A cupboard door has a raised oak panel decorated with inlaid crosses. This piece is the arm that runs from the middle of the lower cross down to the right at 45 degrees; a second one runs down to the left.

From the middle of the cross:
- the panel's flat field ends 77 mm below and 85 mm to either side, with corners rounded to 2 mm;
- the trench for the cross is 28 mm wide and 1 mm deep, and runs out at the field's edge;
- the other arms meet this one at right angles and are equally wide.

The surface is sanded and varnished after gluing. It should catch the light differently from the panel round it. A cabinet takes eight, which makes 2,400 a year.

Contrast comes from grain direction, so the arm is oak veneer with the grain along it, at 45 degrees to the panel's own. It is 1 mm thick and fills the trench flush.

Its inner end is a right-angled point, 14 mm to each side, so four arms meet in clean mitres and none runs through. The outer end follows the field: one cut along its foot, one along its side, with the 2 mm corner between them. That makes the arm about 114 mm long. The corner lies 5.7 mm off the centreline, so the end is lopsided. As the veneer is plain on both faces, the same piece turned over serves the left side.

Laser cutting suits 2,400 a year: it needs no tool and holds the fine points that a knife could split.

CAD program (OpenSCAD, mm):

```openscad
/*
Parquet foot band. The lower right arm of a cross: oak veneer with the grain along it, mitred at the middle and ending with the field.

It is drawn level, along X from the middle of the cross; on the door it is turned 45 degrees down. z = 0 is at half its thickness.
*/

$fn = 96;

DOOR_W = 300;
STILE = 43;
BOTTOM_RAIL = 36;
SIGHT = DOOR_W - 2 * STILE;
PANEL_MARGIN = 22;
PARQUET_W = 28;
PARQUET_ANGLE = 45;
CROSSES = [135, 345];
VENEER = 1;

cross = 0;
rising = -1;

// The foot of the field, centred on the cross
x = SIGHT / 2 - PANEL_MARGIN;
foot = CROSSES[cross] - BOTTOM_RAIL - PANEL_MARGIN;

module field() {
    rotate(-rising * PARQUET_ANGLE)
        offset(r = 2)
            offset(delta = -2)
                square([2 * x, 2 * foot], center = true);
}

half = PARQUET_W / 2;

module band() {
    linear_extrude(VENEER, center = true)
        intersection() {
            polygon([[0, 0], [half, -half], [SIGHT, -half], [SIGHT, half], [half, half]]);
            field();
        }
}

band();
```
